A painter turns this knob to change the spray from a round spot to a wide fan. It throttles the air to the side jets, from fully shut to at least 10 mm² open, within five turns.

Measure from the spot face on the gun, outward positive. The knob's stem runs in a brass bush that reaches from -8 to 10.5 mm. The bush has an M6x0.75 thread up to 0.5 mm and a 7 mm bore above it. Farther in is an 11 mm room, and at -30.5 mm the sharp edge of a 4.3 mm hole, which is the seat.

Provide for an O-ring, 4.5 x 1.5 mm, and a DIN 6799 clip, size 4, that stops the knob against the bush's inner end. Air reaches 12 bar. The setting must not drift. Gloved, wet fingers turn it. 20,000 a year.

One turned piece can be handle, screw and valve cone. Aluminium 6061 keeps it light and withstands paint solvents without a coating.

The tip is a cone of 30° to the axis, from 1 to 5 mm in diameter, which closes on the edge of the 4.3 mm hole. Drawn back 3 mm, it leaves a 1.5 mm gap, or about 14 mm². On the 0.75 mm pitch that takes four turns.

The 6.9 mm shank carries the O-ring in a groove 4.6 mm in diameter and 2 mm wide. The ring stays in the smooth bore over the whole travel, seals, and holds the setting by friction. The clip's groove starts at -8 mm, so the clip meets the bush exactly when the valve is open. A relief behind the thread lets the tool run out.

The grip is 15 mm across and 10 mm long, with eight shallow flutes. Its underside at 16 mm stays 2.5 mm off the bush when shut.

The model, in CadQuery:

```python
"""Fan knob."""

import math
import cadquery as cq


def tan(degrees):
    return math.tan(math.radians(degrees))


def point(d, angle=118):
    """Height of a drill's cone over the diameter d."""
    return d / 2 / tan(angle / 2)


STEM_THREAD = (6, 0.75)
PLAY = 0.1
FAN_DRILL = (11, 28.5, 118)
FAN_SEAT = (4.3, 39.5, 118)
VALVE_IN = 8
VALVE_OUT = 10.5
STEM_D, STEM_KNOB_Z, STEM_END_Z, STEM_KNOB_D, STEM_FLUTES = 7, 16, 26, 15, (8, 8, 7)
VALVE_BORE_L, STEM_TRAVEL, STEM_NOSE_D, STEM_CONE, STEM_TIP_D = 10, 3, 5, 30, 1
O_GROOVE = (4.6, 2)
O_RING_Z = 7.3
E_CLIP = (4, 9, 0.7)
STEM_SHOULDER_Z = VALVE_OUT - VALVE_BORE_L + STEM_TRAVEL + 0.5
STEM_GROOVES = [
    (O_GROOVE[0], O_RING_Z + O_GROOVE[1] / 2, O_RING_Z - O_GROOVE[1] / 2),
    (STEM_NOSE_D, STEM_SHOULDER_Z, STEM_SHOULDER_Z - 1.3),
    (E_CLIP[0], -VALVE_IN, -VALVE_IN - E_CLIP[2] - 0.05),
]  # diameter, from, to
FAN_SHUT_Z = STEM_TRAVEL - FAN_DRILL[1] - point(FAN_DRILL[0] - FAN_SEAT[0])
FAN_TIP_Z = FAN_SHUT_Z - (FAN_SEAT[0] - STEM_TIP_D) / 2 / tan(STEM_CONE)

shank = STEM_D - PLAY
stem = (
    cq.Workplane("XZ")
    .polyline([
        (0, FAN_TIP_Z),
        (STEM_TIP_D / 2, FAN_TIP_Z),
        (STEM_NOSE_D / 2, FAN_TIP_Z + (STEM_NOSE_D - STEM_TIP_D) / 2 / tan(STEM_CONE)),
        (STEM_NOSE_D / 2, -VALVE_IN),
        (STEM_THREAD[0] / 2, -VALVE_IN + 0.5),
        (STEM_THREAD[0] / 2, STEM_SHOULDER_Z),
        (shank / 2, STEM_SHOULDER_Z),
        (shank / 2, STEM_KNOB_Z),
        (STEM_KNOB_D / 2 - 0.8, STEM_KNOB_Z),
        (STEM_KNOB_D / 2, STEM_KNOB_Z + 0.8),
        (STEM_KNOB_D / 2, STEM_END_Z - 1),
        (STEM_KNOB_D / 2 - 1, STEM_END_Z),
        (0, STEM_END_Z),
    ])
    .close()
    .revolve(360, (0, 0), (0, 1))
)

for d, z0, z1 in STEM_GROOVES:
    groove = cq.Workplane("XY", origin=(0, 0, z1)).circle(STEM_D / 2).circle(d / 2).extrude(z0 - z1)
    stem = stem.cut(groove)

count, cutter, root_r = STEM_FLUTES
flutes = (
    cq.Workplane("XY", origin=(0, 0, STEM_KNOB_Z))
    .polarArray(root_r + cutter / 2, 180 / count, 360, count)
    .circle(cutter / 2)
    .extrude(STEM_END_Z - STEM_KNOB_Z)
)

result = stem.cut(flutes)
```
